Middle support for a long, low TV cabinet that stands on four corner legs.
- The cabinet's underside is 160 mm above the floor.
- A cross rail, 24 mm thick and 60 mm high, lies against that underside. Its side has a housing 24.2 mm wide and 6 mm deep over the full height.
- Two 7 mm holes run through the rail, centred in the housing, 115 and 145 mm above the floor. They take M6 x 70 bolts, with a 1.6 mm washer and a 5.2 mm nut on the rail's far side.
- On a flat floor the corner legs must bear first, so that the cabinet can't rock. Under load the middle must be held before it sags 2 mm.
- It may then carry about 500 N.
- Seen from the front, low down, where vacuum cleaners knock it.

Two demands meet at the floor: no contact when unloaded, support before 2 mm of sag. So the foot is 159 long and leaves 1 mm.

Its upper end bears directly on the cabinet's underside. The load runs down the grain, and the bolts only hold the foot in place. At 500 N on 40 x 24 mm the stress is 0.5 MPa; the section is chosen for knocks and for the joint.

The 24 mm thickness fits the housing with 0.2 mm of play, and the housing's sides keep the foot from turning. The 40 mm depth follows from the bolts: 40 of foot, 18 of rail behind the housing, washer and nut make 64.8, inside the bolt's 70.

It is solid oak, sawn to length, with two 7 mm holes bored right through its depth. The upper hole is 15 mm below the end, so 11.5 mm of wood remains above it. The upright corners are rounded by 2 mm, and it is lacquered.

The part in CadQuery (millimetres):

```python
"""Centre foot. Its lower end lies on z = 0, which is 1 mm above the floor."""

import cadquery as cq

LEG_H = 160
RAIL_H = 60
OAK_T = 24  # legs and centre foot; the rails are as thick
POST_W, POST_EASE = 40, 2  # centre foot
RELIEF = 1  # the foot is short so that the cabinet can't rock on it
FRAME_ROWS = (-15, 15)  # the two bolts, from the cross rail's mid height
BOLT_HOLE = 7
RAIL_Z = LEG_H - RAIL_H / 2
POST_H = LEG_H - RELIEF

foot = (
    cq.Workplane("XY")
    .box(POST_W, OAK_T, POST_H, centered=(True, True, False))
    .edges("|Z")
    .fillet(POST_EASE)
    .faces(">X")
    .workplane(origin=(0, 0, RAIL_Z - RELIEF))
    .pushPoints([(0, z) for z in FRAME_ROWS])
    .hole(BOLT_HOLE)
)

result = foot
```
